- Outside of a 15 A wall plug: what the hand holds, and what protects the cable from sharp bends where it leaves.
- Datum: plug axis and front face.
- Faceplate: 38 mm across; its rim ends 8 mm behind the face.
- Hard TPU core, to be covered: head 33 mm across, domed to 24 mm behind the face, with a 6 mm pocket in its side. Its neck, 15 mm across at the end, reaches 35 mm from the plug axis.
- Cable: 10.5 mm TPU jacket, square to the plug axis, 18 mm behind the face.
- The plug may stand out at most 35 mm from the socket.
- The core takes the 100 N cable pull; this part sees bending in every direction, and the hand.
- Sheltered socket, -10 to 40 °C, 30,000 a year.

Two tasks meet here, a firm head to hold and a tail that bends. Soft TPU serves both. I mould it over the hard core in one shot, so it bonds to core and jacket and has no seam to open.

The head is 39.4 mm across and starts at the faceplate's rim. Its skin is about 3 mm thick at the sides and 2 mm at the back. It fills the core's pocket, which stops it shifting. Head and tail flow together, and the deepest point is 18 + 9.6 = 27.6 mm behind the face, against 35 allowed.

The tail is 19.2 mm across and ends 67.5 mm from the plug axis. Solid, it would be stiff and move the sharp bend to its end. So nine pairs of slots, 1.2 mm wide and 2.8 mm deep, cross it in alternate directions. They leave at least 1.5 mm over the jacket. The first lies about 3 mm past the hard neck.

The part in build123d (millimetres):

```python
"""Outer mould."""

from math import cos, radians, sin, tan
from build123d import *

CABLE_D = 10.5
PLAY = 0.4
PLUG_STRIP = -24.5
PIN_T, POWER_PIN_W, POWER_PIN_L, EARTH_PIN_W, EARTH_PIN_L = 1.6, 6.35, 17, 9, 20
PIN_TIP, PIN_BEVEL = 0.8, 15
PIN_TAIL, PIN_HOLE, PIN_HOLE_Z, PIN_WAIST = -12, 1.5, -4.2, 1
SLEEVE_L, SLEEVE_T, SLEEVED_T = 8.7, 0.4, 1.78  # the thickest pin that the standard allows
SLEEVE_ROOT, SLEEVE_COLLAR = -2.6, 1.4
EARTH_ANGLE = -30
PIN_PLACES = {"L": Rot(0, 0, EARTH_ANGLE + 120) * Pos(7.9, 0) * Rot(0, 0, 90),
              "N": Rot(0, 0, EARTH_ANGLE - 120) * Pos(7.9, 0) * Rot(0, 0, 90),
              "PE": Rot(0, 0, EARTH_ANGLE) * Pos(10.3, 0)}
SENSOR_PLACE, SENSOR_D, SENSOR_L = Rot(0, 0, EARTH_ANGLE + 180) * Pos(9, 0), 4, 6
FACE_D, FACE_T, FACE_RIM = 38, 2.5, 8
PLUG_D, PLUG_DEPTH, PLUG_WIDEST_Z = 39.4, 26, -10.5
INNER_D, INNER_DOME_Z, INNER_DEPTH, INNER_NECK_D, INNER_NECK_Y = 33, -12.5, 24, 15, -35
INNER_KEY = Pos(INNER_D / 2, 4, -15.5) * Rot(0, -90, 0)  # a pocket that keys the outer mould
CLIP_D = 12
CLIP_L = 5
CLIP_Y = -31
PLUG_CABLE_Z, PLUG_TAIL_Y, PLUG_TAIL_R = -18, -67.5, 9.6
PLUG_SLOT_Y, PLUG_SLOT_PITCH, PLUG_SLOT_W, PLUG_SLOT_DEPTH = -38.5, 6.5, 1.2, 2.8
PLUG_NECK = ((-4, 19.3, 4.7, -26.4), (-8, 18, 3.7, -26.7), (-12, 15.4, 1.8, -27), (-15.5, 12.5, -1.5, -27.3), (-18.5, 10.8, -6, -27.5),
             (-22, 10.1, -8.2, -27.6), (-27, 9.8, -8.4, -27.6))


def peg(d, z0, z1, draft=0.6):
    """A round post or hole, d across at z0, that narrows toward z1."""
    high = abs(z1 - z0)
    return Solid.make_cone(d / 2, d / 2 - high * tan(radians(draft)), high, Plane((0, 0, z0), z_dir=(0, 0, z1 - z0)))


def rounded(corners):
    with BuildSketch() as s:
        with BuildLine():
            Polyline([c[:2] for c in corners], close=True)
        make_face()
        for x, y, r in corners:
            if r:
                fillet(s.vertices().sort_by_distance((x, y, 0))[0], r)
    return s.face()


def pin_outline(width, length, waist):
    """Corners (x, z, radius) of a wall pin; the waist takes the insulating sleeve."""
    half = [(width / 2, PIN_TAIL, 0.8)]
    if waist:
        half += [(width / 2, SLEEVE_ROOT, 0), (width / 2 - waist, SLEEVE_ROOT, 0), (width / 2 - waist, SLEEVE_L, 0), (width / 2, SLEEVE_L, 0)]
    half += [(width / 2, length, 1.6)]
    return half + [(-x, z, r) for x, z, r in reversed(half)]


POWER_PIN = pin_outline(POWER_PIN_W, POWER_PIN_L, SLEEVE_T)
EARTH_PIN = pin_outline(EARTH_PIN_W, EARTH_PIN_L, 0)


def wall_pin(corners, length):
    with BuildPart() as p:
        with BuildSketch(Plane.XZ):
            add(rounded(corners))
            with Locations((0, PIN_HOLE_Z)):
                Circle(PIN_HOLE / 2, mode=Mode.SUBTRACT)
        extrude(amount=PIN_T / 2, both=True)
        for side in (-1, 1):
            split(bisect_by=Plane((0, side * PIN_TIP / 2, length), z_dir=(0, -side, -tan(radians(PIN_BEVEL)))))
    return p.part


def make_power_pin():
    with BuildPart() as p:
        add(wall_pin(POWER_PIN, POWER_PIN_L))
        with BuildSketch(Plane.XY.offset(SLEEVE_ROOT)):
            with GridLocations(0, PIN_T, 1, 2):
                Rectangle(POWER_PIN_W, PIN_T - PIN_WAIST)
        extrude(amount=SLEEVE_L - SLEEVE_ROOT, mode=Mode.SUBTRACT)
    return p.part


def make_earth_pin():
    return wall_pin(EARTH_PIN, EARTH_PIN_L)


def make_pin_sleeve():
    """Moulded into the pin's waist, and flush with it at its nose; its collar is buried in the faceplate."""
    with BuildPart() as p:
        with BuildSketch(Plane.XY.offset(SLEEVE_ROOT)):
            Rectangle(POWER_PIN_W + SLEEVE_COLLAR, PIN_T + SLEEVE_COLLAR)
        extrude(amount=SLEEVE_COLLAR)
        for z, thickness in ((SLEEVE_ROOT, SLEEVED_T), (SLEEVE_L - 0.3, SLEEVED_T), (SLEEVE_L, PIN_T)):
            with BuildSketch(Plane.XY.offset(z)):
                Rectangle(POWER_PIN_W, thickness)
        loft(ruled=True)
        add(make_power_pin(), mode=Mode.SUBTRACT)
    return p.part


def placed_pins():
    sleeved = make_power_pin() + make_pin_sleeve()
    return [PIN_PLACES["L"] * sleeved, PIN_PLACES["N"] * sleeved, PIN_PLACES["PE"] * make_earth_pin()]


def make_faceplate():
    with BuildPart() as p:
        add(peg(FACE_D, -FACE_RIM, 0, 1))
        fillet(p.edges().sort_by(Axis.Z)[-1], 0.5)
        add(peg(INNER_D, -FACE_RIM, -FACE_T, 1), mode=Mode.SUBTRACT)
        with BuildSketch(Plane.XY.offset(-FACE_T)):  # pin bosses and sensor pocket
            with Locations(PIN_PLACES["L"], PIN_PLACES["N"]):
                RectangleRounded(POWER_PIN_W + 4, PIN_T + 4, 1)
            with Locations(PIN_PLACES["PE"]):
                RectangleRounded(EARTH_PIN_W + 5, PIN_T + 4, 1)
            with Locations(SENSOR_PLACE):
                Circle(SENSOR_D / 2 + 2)
                Circle((SENSOR_D + PLAY) / 2, mode=Mode.SUBTRACT)
        extrude(amount=-2.8, taper=0.6)
        with Locations(PIN_PLACES["L"] * Pos(-4.7, 1), PIN_PLACES["N"] * Pos(4.7, 1)):  # recesses beside the power pins
            Box(2.4, 3, 1, mode=Mode.SUBTRACT)
        add(placed_pins(), mode=Mode.SUBTRACT)
    return p.part


PLUG_TAIL = Pos(0, 0, PLUG_CABLE_Z) * Rot(-90, 0, 0)  # z runs up the tail


def wired_plug():
    """Faceplate, pins, glued thermistor, clip and the cable's end, as they lie in the tools."""
    with BuildPart() as p:
        add([make_faceplate(), *placed_pins(), SENSOR_PLACE * peg(SENSOR_D + 1.5 * PLAY, -FACE_T, -FACE_T - SENSOR_L)])
        for d, y, length in ((CLIP_D, CLIP_Y, CLIP_L), (CABLE_D, PLUG_STRIP, -75)):
            with BuildSketch(Plane(PLUG_TAIL).offset(y)):
                Circle(d / 2)
            extrude(amount=length)
    return p.part


def inner_form():
    with BuildPart() as p:
        with BuildSketch(Plane.XZ):
            with Locations((0, INNER_DOME_Z)):
                Ellipse(INNER_D / 2, INNER_DEPTH + INNER_DOME_Z)
                Rectangle(INNER_D, INNER_DEPTH, align=(Align.MIN, Align.MAX), mode=Mode.INTERSECT)
                Rectangle(INNER_D / 2, -FACE_RIM - INNER_DOME_Z, align=(Align.MIN, Align.MIN))
        revolve()
        add([peg(INNER_D, -FACE_RIM, -FACE_T, 1), PLUG_TAIL * peg(INNER_NECK_D, INNER_NECK_Y, -6, 2.5)])
        add(INNER_KEY * peg(6, 0, 12, 2), mode=Mode.SUBTRACT)
    return p.part


def outer_form():
    """One skin from the top of the domed head to the end of the tail, which staggered slots make supple."""
    r, deep = PLUG_D / 2, PLUG_DEPTH + PLUG_WIDEST_Z
    head = [(r * cos(t), r * sin(t), PLUG_WIDEST_Z + deep * sin(t), PLUG_WIDEST_Z - deep * sin(t)) for t in map(radians, range(6, 91, 14))]
    tail = [(PLUG_TAIL_Y + rise, PLUG_TAIL_R, PLUG_CABLE_Z + PLUG_TAIL_R, PLUG_CABLE_Z - PLUG_TAIL_R) for rise in range(35, -1, -5)]
    with BuildPart() as p:
        for y, wide, front, back in (*head, *PLUG_NECK, *tail):
            with BuildSketch(Plane((0, y, (front + back) / 2), x_dir=(1, 0, 0), z_dir=(0, 1, 0))):
                Ellipse(wide, (front - back) / 2 - 0.01)
        loft()
        split(bisect_by=Plane.XY.offset(-FACE_RIM), keep=Keep.BOTTOM)
        for k in range(9):
            with Locations(PLUG_TAIL * Pos(0, 0, PLUG_SLOT_Y - k * PLUG_SLOT_PITCH / 2)), PolarLocations(PLUG_TAIL_R, 2, 90 * k):
                Box(2 * PLUG_SLOT_DEPTH, 2 * PLUG_TAIL_R, PLUG_SLOT_W, mode=Mode.SUBTRACT)
    return p.part


with BuildPart() as p:
    add(outer_form())
    add(wired_plug() + inner_form(), mode=Mode.SUBTRACT)

result = p.part
```
